This hub fixes an encoder's glass disc to the tail of a motor shaft. Take the shaft's end face as zero, plus being away from the motor. The shaft is Ø4.98 with an M2.5 thread in its end. The disc, 22 mm outside, 8 mm bore and 1 mm thick, must lie from 4.9 to 5.9 mm, and its height is trimmed with a shim of about 0.3 mm on the shaft's end. This sets a gap of 0.1 mm to the encoder's mask, whose face lies at 6 mm. A circuit board lies at 7.6 mm with a Ø7.5 hole in its middle. Only through that hole can the disc be turned to the motor's poles, held there and fixed. A lamp holder comes within 5.1 mm of the axis up to -0.5 mm, and the lamp's lens within 6.8 mm up to 3.8 mm. Speed reaches 5000 r/min, and 10,000 are needed yearly.

The disc must run flat and true, so its seat and the shaft's bore belong to one turned part. Aluminium 6061 is light and turns quickly.

The hub slides 6 mm over the shaft with 0.02 mm of play. A web 2.5 mm thick rests on the shim, and an M2.5 screw through it clamps the hub to the shaft's end. The screw's head sinks in a Ø5 bore.

The disc is glued on a Ø12 flange, 1.2 mm thick, round a Ø7.96 spigot that leaves a line of glue. The flange passes 0.8 mm inside the lens. Below it the body is Ø8.5, which clears the lamp holder by 0.85 mm.

The spigot stands 1.2 mm past the disc and has a milled slot 2 mm wide. A tubular key through the board's hole turns the hub by that slot and holds it, while a hexagon key inside tightens the screw.

CAD program (FreeCAD, mm):

```python
"""Disc hub. z rises away from the motor, and the shaft's end face lies at z = 9."""

import FreeCAD as App
import Part
from FreeCAD import Vector

EDGE = 0.3  # lead-in on bores, spigots and shaft ends
BOND = 0.04  # glue gap, on the diameter
CLEARANCE = {2: 2.2, 2.5: 2.7, 3: 3.4, 4: 4.5}
GEAR_CORNER_D = 56
FLANGE_L = 8
FRAME_L = 36
FRAME_Z = -FLANGE_L - FRAME_L
BRACKET_L = 9.7
PLATFORM_L = 3.3
BRACKET_END = -BRACKET_L - PLATFORM_L
SHAFT_TAIL_D = 5
SHAFT_END = -66
ENCODER_Z = FRAME_Z + BRACKET_END
BASE_H = 16.6
RECEIVER_T = 0.9
MASK_T = 0.7
DISC_BORE = 8
DISC_T = 1
DISC_GAP = 0.1
DISC_Z = BASE_H - RECEIVER_T - MASK_T - DISC_GAP - DISC_T
DISC_HUB_Z, DISC_HUB_D, DISC_FLANGE_D, DISC_FLANGE_T, DISC_SCREW_SEAT, DISC_SCREW_BORE = 3, 8.5, 12, 1.2, 11.8, 5
DISC_SLOT_W = 2
DISC_SLOT_H = 1.2
DISC_HUB_END = DISC_Z + DISC_T + DISC_SLOT_H
DISC_SHIM = (2.6, 4.8, 0.3)  # chosen in steps of 0.02 to set the gap between disc and mask
DISC_HUB_FLOOR = ENCODER_Z - SHAFT_END + DISC_SHIM[2]
DISC_HUB_OUTSIDE = [
    (DISC_HUB_D, DISC_HUB_Z, EDGE), (DISC_HUB_D, DISC_Z - DISC_FLANGE_T), (DISC_FLANGE_D, DISC_Z - DISC_FLANGE_T), (DISC_FLANGE_D, DISC_Z),
    (DISC_BORE - BOND, DISC_Z), (DISC_BORE - BOND, DISC_HUB_END, EDGE)]
DISC_HUB_BORE = [
    (SHAFT_TAIL_D, DISC_HUB_Z, EDGE), (SHAFT_TAIL_D, DISC_HUB_FLOOR), (CLEARANCE[2.5], DISC_HUB_FLOOR), (CLEARANCE[2.5], DISC_SCREW_SEAT),
    (DISC_SCREW_BORE, DISC_SCREW_SEAT), (DISC_SCREW_BORE, DISC_HUB_END)]


def outside_profile(points):
    """The (diameter, z) corners of a shaft, with its chamfers written out."""
    return chamfered([(0, points[0][1]), *points, (0, points[-1][1])])[1:-1]


def bore_profile(points):
    """The (diameter, z) corners of a bore, with its chamfers written out."""
    return chamfered([(2 * GEAR_CORNER_D, points[0][1]), *points, (2 * GEAR_CORNER_D, points[-1][1])])[1:-1]


def chamfered(points):
    out = []
    for k, (d, z, *size) in enumerate(points):
        if not size:
            out.append((d, z))
            continue
        for near in (points[k - 1], points[k + 1]):
            way = Vector((near[0] - d) / 2, 0, near[1] - z).normalize() * size[0]
            out.append((d + 2 * way.x, z + way.z))
    return out


def half_section(corners):
    """The face of a closed (diameter, z) outline, to be revolved about z."""
    points = [Vector(d / 2, 0, z) for d, z in corners]
    return Part.Face(Part.makePolygon(points + points[:1]))


section = half_section(outside_profile(DISC_HUB_OUTSIDE) + bore_profile(DISC_HUB_BORE)[::-1])
hub = Part.makeSolid(section.revolve(Vector(0, 0, 0), Vector(0, 0, 1), 360))
slot = Part.makeBox(DISC_FLANGE_D, DISC_SLOT_W, 2 * DISC_SLOT_H,
                    Vector(-DISC_FLANGE_D / 2, -DISC_SLOT_W / 2, DISC_HUB_END - DISC_SLOT_H))

result = hub.cut(slot)
Part.show(result)
```
